- Job: the upper half of a toy's gear case. The lower half ends at z 0.
- Datum: the output axis, along y; x rearward, z up.
- Held between the halves: output journals of 7 mm at x 0; steel gear pins of 2 mm at x -13.5 (18 long) and x -25 (14 long); a can motor at x -36.5, 25 long, 20.1 high and 15.1 between flats.
- The can lies at y 2.2 to 27.2, with a 6.1 mm boss at its shaft end, toward the frame, and a 10 mm tail at the other. Gears turn on the shafts between y 20.7 and 32.3; the largest, on the output axis, is 22.7 mm across up to y 24.2, and beyond that only an 8 mm hub.
- Two leads of 1.3 mm leave at x 13, y 4.6, and must stand a tug.
- Screws 2.2 x 9.5 mm come from below at x -19 and -0.5, y 11. The lower half has 4.5 mm recesses there.
- Frame, at y 36.1: a cross axle end (4.7 mm) at x -40, z 8, and a snap pin (4.9 mm hole) at x 8, z 8. A like pin joins the neighbour at y 0, on one cover in two; on the others that hole stays empty. The pins have a 3.2 mm bore right through.
- Room: x from -48.1; y 0 to 36.1.
- Stall torque 0.08 N m. Dusty rooms.
- 100,000 a year.

The cover must close the case and also hold every shaft, so the bearings are half-round seats in its ribs. The lower half supplies the other halves. Each shaft can then be laid in from above, and the gear pins' seats have 0.3 mm lead-ins at the parting.

The shell is 60.9 x 35.8 x 13 mm with 1.1 mm walls, which fits the room. Inside it is 11.9 mm high, so it clears the output gear's 11.3 mm radius by 0.6 mm, and the motor's 10 mm half-height by more. Ribs hold the can by its flats, so it cannot spin, and stop it at both ends.

Stall torque reaches the frame through mounts 48 mm apart: 80 N mm / 48 = 1.7 N, which is small. The cross socket and the pin holes are backed by solid blocks and ribs.

Two bosses take the screws. Their 4.3 mm tips enter the recesses below and align the halves. The lead slot, at the wall, at a pocket's side wall and again at a rib, squeezes the leads to 1.0 mm.

Bare pin holes would let dust into the gear room, through the pins' 3.2 mm bores or, where the hole at y 0 stays empty, through all its 4.9 mm. So each hole ends in a pocket of its own, shut off from the gears by a side wall and a back wall that run from the roof to the parting. The case's own walls close the rest. The back wall stands 0.7 mm behind the pin's end and, on the frame's side, 2 mm clear of the output gear's teeth. The side wall is 0.8 mm thick, which leaves 0.3 mm to the output gear's 8 mm hub and 0.2 mm to the pin's lips. The pockets are open at z 0, so the lower half's designer is asked for the same two walls round its own pin holes, to meet these; without them dust would still get in from below.

ABS is injection moulded. Ribs and bosses point the way the mould opens, and slides form the mounting holes.

The part in FreeCAD (millimetres):

```python
"""Motor cover."""

import math
import FreeCAD as App
import Part
from FreeCAD import Vector

U = 8  # hole pitch
THICK = 7.8  # a piece of one module, along its holes
HOLE = 4.9
CBORE, CBORE_DEEP = 6.2, 0.8
DRAFT = 0.8
RIB_DRAFT = -0.5  # ribs and bosses widen toward the floor
WALL = 1.3
PLAY = 0.06
AXLE, AXLE_ARM = 4.7, 1.8  # cross axle of the system
AXLE_GRIP = 0.04  # a cross bore bears only on the tips of one arm and springs oval: an axle slides in with 6 to 20 N
SOCKET_LAND = 3  # in a solid piece it grips only this far from its floor
TUBE = 7.2  # the block round the cross socket is 0.4 narrower
CASE_WALL, CASE_CORNER, CASE_EDGE, CASE_FILLET = 1.1, 2.5, 1.5, 0.5
SCREW_PILOT = 1.7
SCREW_BOSS = 4.4
SCREW_LONG = 9.5
UNIT_FRONT, UNIT_REAR, UNIT_INNER, UNIT_OUTER, UNIT_HALF = -47.9, 13, 0.1, 35.9, 13
UNIT_SOCKET_X, UNIT_SOCKET, UNIT_HOLE_X = -5 * U, 7.7, U  # a cross socket, its depth, and a pin hole, one module above and below the axle
UNIT_SCREWS, UNIT_LEAD_Y = [(-19, 11), (-0.5, 11)], 4.6
MODULE = 0.5
PINION_TEETH, WHEEL_TEETH, OUTPUT_TEETH = 10, 36, 44
SECOND_X = -MODULE * (PINION_TEETH + OUTPUT_TEETH) / 2
FIRST_X = SECOND_X - MODULE * (PINION_TEETH + WHEEL_TEETH) / 2
MOTOR_X = FIRST_X - MODULE * (PINION_TEETH + WHEEL_TEETH) / 2
FIRST_Y = 24.7
SECOND_Y = 20.7
GEAR_END_Y = 32.3
GEAR_PIN = 2
GEAR_PLAY = 0.2
GEAR_PIN_END = 35
FIRST_PIN, SECOND_PIN, PIN_END_PLAY, PIN_SEAT_PLAY = 14, 18, 0.6, 0.04  # an ISO 2338 pin may be 0.5 longer or shorter
JOURNAL = 7
BEARING_RIB, SEAT_RIB, SEAT_LEAD_IN = 2, 4.4, 0.3  # a rib's thickness, and its width round a pin
MOTOR_D, MOTOR_FLATS, MOTOR_BODY, MOTOR_CAP = 20.1, 15.1, 25, 5  # size 130 can motor; its end cap is flush with the can
MOTOR_BOSS = 6.1
MOTOR_BOSS_HIGH = 1.6
MOTOR_TAIL = 10
MOTOR_Y = 27.2
MOTOR_PLAY = 0.1
MOTOR_LEAD = 1.3
LEAD_PINCH, LEAD_RIB_X = 0.3, -U  # by how much the shells squeeze a motor's leads, at the rear wall, at a pocket's side wall and at a rib
POCKET_X, POCKET_SIDE, POCKET_DEEP = 4.3, 0.8, 8.5  # behind each pin hole: place and thickness of the side wall, between output hub and pin, and how far in the back wall stands
X, Y, Z = Vector(1, 0, 0), Vector(0, 1, 0), Vector(0, 0, 1)


def outline(a, b, c, d, z, corner=0):
    """A rectangle from x = a to b and y = c to d, with round corners if asked."""
    if not corner:
        return Part.makePolygon([Vector(a, c, z), Vector(b, c, z), Vector(b, d, z), Vector(a, d, z), Vector(a, c, z)])
    r, k = corner, corner * (1 - math.sqrt(0.5))
    return Part.Wire([
        Part.LineSegment(Vector(a + r, c, z), Vector(b - r, c, z)).toShape(),
        Part.Arc(Vector(b - r, c, z), Vector(b - k, c + k, z), Vector(b, c + r, z)).toShape(),
        Part.LineSegment(Vector(b, c + r, z), Vector(b, d - r, z)).toShape(),
        Part.Arc(Vector(b, d - r, z), Vector(b - k, d - k, z), Vector(b - r, d, z)).toShape(),
        Part.LineSegment(Vector(b - r, d, z), Vector(a + r, d, z)).toShape(),
        Part.Arc(Vector(a + r, d, z), Vector(a + k, d - k, z), Vector(a, d - r, z)).toShape(),
        Part.LineSegment(Vector(a, d - r, z), Vector(a, c + r, z)).toShape(),
        Part.Arc(Vector(a, c + r, z), Vector(a + k, c + k, z), Vector(a + r, c, z)).toShape()])


def drafted(a, b, c, d, top, bottom, draft, corner=0):
    """A block with that outline at its top; a positive draft narrows it toward the bottom."""
    inset = (top - bottom) * math.tan(math.radians(draft))
    low_corner = corner - inset if corner else 0
    return Part.makeLoft([
        outline(a, b, c, d, top, corner),
        outline(a + inset, b - inset, c + inset, d - inset, bottom, low_corner)], True, True)


def cross_section(size, arm, short=0.0):
    """The arm along y is shorter by short."""
    h, f = arm / 2, 0.4
    rx, ry = size / 2, (size - short) / 2
    tx, ty = math.sqrt(rx**2 - h**2), math.sqrt(ry**2 - h**2)
    m = h + f * (1 - math.sqrt(0.5))
    half = [
        Part.Arc(Vector(tx, -h, 0), Vector(rx, 0, 0), Vector(tx, h, 0)).toShape(),
        Part.LineSegment(Vector(tx, h, 0), Vector(h + f, h, 0)).toShape(),
        Part.Arc(Vector(h + f, h, 0), Vector(m, m, 0), Vector(h, h + f, 0)).toShape(),
        Part.LineSegment(Vector(h, h + f, 0), Vector(h, ty, 0)).toShape(),
        Part.Arc(Vector(h, ty, 0), Vector(0, ry, 0), Vector(-h, ty, 0)).toShape(),
        Part.LineSegment(Vector(-h, ty, 0), Vector(-h, h + f, 0)).toShape(),
        Part.Arc(Vector(-h, h + f, 0), Vector(-m, m, 0), Vector(-h - f, h, 0)).toShape(),
        Part.LineSegment(Vector(-h - f, h, 0), Vector(-tx, h, 0)).toShape()]
    return Part.Face(Part.Wire(half + [e.rotated(Vector(0, 0, 0), Z, 180) for e in half]))


def cross_bore(deep):
    """A bore that grips a cross axle, about the origin along z."""
    # clear of the axle but for two tips
    section = cross_section(AXLE + PLAY, AXLE_ARM + PLAY, PLAY + AXLE_GRIP)
    return section.translated(Vector(0, 0, -deep / 2)).extrude(Vector(0, 0, deep))


def clear_bore(deep):
    """One that only guides it."""
    section = cross_section(AXLE + PLAY, AXLE_ARM + PLAY)
    return section.translated(Vector(0, 0, -deep / 2)).extrude(Vector(0, 0, deep))


def cross_socket(deep):
    """A blind one in a solid piece, its mouth at the origin."""
    return cross_bore(2 * deep).fuse(clear_bore(2 * (deep - SOCKET_LAND))).removeSplitter()


def motor_can(more=0.0):
    """The can's end cap, from the origin along y, flats toward x."""
    d, flats = MOTOR_D + more, MOTOR_FLATS + more
    can = Part.makeCylinder(d / 2, MOTOR_CAP, Vector(0, 0, 0), Y)
    return can.common(Part.makeBox(flats, MOTOR_CAP + 2, d + 2, Vector(-flats / 2, -1, -d / 2 - 1)))


def shaft_seat(d, long):
    """Round a shaft, with a lead-in at the parting on both sides; from the origin along -y."""
    start = Vector(0, -long, 0)
    side, up = Vector(d / 2 + SEAT_LEAD_IN, 0, 0), Vector(0, 0, d / 2 * 0.9)
    lead_in = Part.Face(Part.makePolygon([start - side, start + up, start + side, start - up, start - side]))
    return Part.makeCylinder(d / 2, long, start, Y).fuse(lead_in.extrude(Vector(0, long, 0))).removeSplitter()


def tub(long, wide, height):
    """A bare lower shell about the origin, open at z = 0."""
    def block(inset, bottom, corner, edge):
        a, c = long / 2 - inset, wide / 2 - inset
        body = drafted(-a, a, -c, c, 0, bottom, DRAFT, corner)
        return body.makeFillet(edge, [e for e in body.Edges if e.CenterOfMass.z < bottom + 0.01])

    room = block(CASE_WALL, CASE_WALL - height, CASE_CORNER - CASE_WALL, CASE_FILLET)
    return block(0, -height, CASE_CORNER, CASE_EDGE).cut(room)


def pin_seat(deep):
    """For a pin hole at the origin of a wall that faces +y, so deep over the floor: a pad behind the wall, and the rib behind which the pin catches."""
    half = U / 2 + 0.1
    catch_y, pad_y = CBORE_DEEP + 0.05 - THICK, -CASE_WALL - 0.7
    return [drafted(-half, half, y, y + thick, U / 2, -deep - 0.2, RIB_DRAFT)
            for y, thick in ((catch_y, WALL), (pad_y, 1))]


def side_hole():
    """Through such a wall and rib, about the wall's face."""
    hole = Part.makeCylinder(HOLE / 2, 2 * THICK, Vector(0, -THICK, 0), Y)
    return hole.fuse(Part.makeCylinder(CBORE / 2, 2 * CBORE_DEEP, Vector(0, -CBORE_DEEP, 0), Y))


UNIT_MIDDLE, UNIT_SIZE = ((UNIT_FRONT + UNIT_REAR) / 2, (UNIT_INNER + UNIT_OUTER) / 2), (UNIT_REAR - UNIT_FRONT, UNIT_OUTER - UNIT_INNER)


def unit_shell():
    """What both shells of a motor unit have, drawn as the lower one: the tub, the ribs, its mounting holes, and half of every seat."""
    floor = CASE_WALL - UNIT_HALF
    tail_y, outer_y, half = MOTOR_Y - MOTOR_BODY, GEAR_END_Y + GEAR_PLAY, SEAT_RIB / 2
    pins = ((FIRST_X, FIRST_Y, FIRST_PIN + PIN_END_PLAY), (SECOND_X, SECOND_Y, SECOND_PIN + PIN_END_PLAY))
    walls = [App.Placement(Vector(UNIT_HOLE_X, UNIT_OUTER, -U), App.Rotation(Z, 0)),
             App.Placement(Vector(UNIT_HOLE_X, UNIT_INNER, -U), App.Rotation(Z, 180))]
    ribs = [  # from x, to x, from y, thickness
        *[(x - half, x + half, y - GEAR_PLAY - BEARING_RIB, BEARING_RIB) for x, y, _ in pins],  # the pins' inner seats
        *[(x - half, x + half, GEAR_PIN_END - long - CASE_WALL, CASE_WALL) for x, _, long in pins],  # their stops
        *[(x - half, x + half, outer_y, GEAR_PIN_END - outer_y) for x, _, _ in pins],  # their outer seats
        (-5, 5, SECOND_Y - GEAR_PLAY - BEARING_RIB, BEARING_RIB),
        (-5, 5, outer_y, GEAR_PIN_END - outer_y),
        (MOTOR_X - 10.5, MOTOR_X + 5, MOTOR_Y + MOTOR_PLAY, WALL),
        (MOTOR_X - 10.5, MOTOR_X + 9.5, tail_y + MOTOR_CAP + 1, CASE_WALL),  # holds the can by its flats
        (MOTOR_X - 7, MOTOR_X + 7, tail_y - MOTOR_PLAY - WALL, WALL),  # stops it
        (LEAD_RIB_X, LEAD_RIB_X + CASE_WALL, CASE_WALL, 2 * (UNIT_LEAD_Y - CASE_WALL))]  # grips its leads
    pockets = [  # the same for the walls that shut off the pin holes from the gears; they meet the other shell's
        (POCKET_X, POCKET_X + POCKET_SIDE, UNIT_OUTER - POCKET_DEEP - CASE_WALL - 0.2, POCKET_DEEP + 0.4),
        (POCKET_X + 0.2, UNIT_REAR - CASE_WALL + 0.2, UNIT_OUTER - POCKET_DEEP - CASE_WALL, CASE_WALL),
        (POCKET_X, POCKET_X + POCKET_SIDE, UNIT_INNER + CASE_WALL - 0.2, POCKET_DEEP + 0.4),
        (POCKET_X + 0.2, UNIT_REAR - CASE_WALL + 0.2, UNIT_INNER + POCKET_DEEP, CASE_WALL)]

    solids = [drafted(a, b, y, y + thick, 0, floor - 0.2, RIB_DRAFT) for a, b, y, thick in ribs + pockets]
    block = (TUBE - 0.4) / 2  # round the cross socket
    solids.append(drafted(UNIT_SOCKET_X - block, UNIT_SOCKET_X + block, MOTOR_Y + 1, GEAR_PIN_END,
                          TUBE / 2 - U, floor - 0.2, RIB_DRAFT))
    for wall in walls:
        solids += [s.transformed(wall.toMatrix()) for s in pin_seat(-U - floor)]
    part = tub(*UNIT_SIZE, UNIT_HALF).translated(Vector(UNIT_MIDDLE[0], UNIT_MIDDLE[1], 0))
    part = part.multiFuse(solids).removeSplitter()

    cuts = [side_hole().transformed(wall.toMatrix()) for wall in walls]
    socket_place = App.Placement(Vector(UNIT_SOCKET_X, UNIT_OUTER, -U), App.Rotation(Z, X, Y, "ZXY"))
    cuts.append(cross_socket(UNIT_SOCKET).transformed(socket_place.toMatrix()))
    for x, _, long in pins:
        cuts.append(shaft_seat(GEAR_PIN + PIN_SEAT_PLAY, long).translated(Vector(x, GEAR_PIN_END, 0)))
    cuts.append(Part.makeCylinder((JOURNAL + GEAR_PLAY) / 2, 3 * U, Vector(0, 2 * U, 0), Y))
    boss_high = MOTOR_BOSS_HIGH + 0.2
    cuts.append(Part.makeCylinder((MOTOR_BOSS + MOTOR_PLAY) / 2, 2 * boss_high, Vector(MOTOR_X, MOTOR_Y - boss_high, 0), Y))
    cuts.append(motor_can(2 * MOTOR_PLAY).translated(Vector(MOTOR_X, tail_y + MOTOR_CAP, 0)))
    tail = tail_y + 0.5
    cuts.append(Part.makeCylinder((MOTOR_TAIL + MOTOR_PLAY) / 2, 2 * tail, Vector(MOTOR_X, -tail, 0), Y))

    # the two shells pinch the leads in this slot, at the wall, at the pocket's side and at the rib
    r = (MOTOR_LEAD - LEAD_PINCH) / 2
    end = MOTOR_LEAD + LEAD_PINCH
    a, b = UNIT_LEAD_Y - end + r, UNIT_LEAD_Y + end - r
    slot = Part.Wire([
        Part.LineSegment(Vector(UNIT_REAR, a, -r), Vector(UNIT_REAR, b, -r)).toShape(),
        Part.Arc(Vector(UNIT_REAR, b, -r), Vector(UNIT_REAR, b + r, 0), Vector(UNIT_REAR, b, r)).toShape(),
        Part.LineSegment(Vector(UNIT_REAR, b, r), Vector(UNIT_REAR, a, r)).toShape(),
        Part.Arc(Vector(UNIT_REAR, a, r), Vector(UNIT_REAR, a - r, 0), Vector(UNIT_REAR, a, -r)).toShape()])
    cuts.append(Part.Face(slot).extrude(Vector(LEAD_RIB_X - CASE_WALL - UNIT_REAR, 0, 0)))

    for tool in cuts:
        part = part.cut(tool)
    return part


shell = unit_shell().mirror(Vector(0, 0, 0), Z)
screws = UNIT_SCREWS
height = UNIT_HALF

boss_long = height - CASE_WALL + 1.2
boss_r = SCREW_BOSS / 2 - 0.05
boss_foot = boss_r - boss_long * math.tan(math.radians(RIB_DRAFT))
part = shell.multiFuse([Part.makeCone(boss_r, boss_foot, boss_long, Vector(x, y, -1)) for x, y in screws])
for x, y in screws:
    part = part.cut(Part.makeCone(SCREW_PILOT / 2 + 0.04, SCREW_PILOT / 2 - 0.05, SCREW_LONG, Vector(x, y, -1)))

result = part.removeSplitter()
Part.show(result)
```
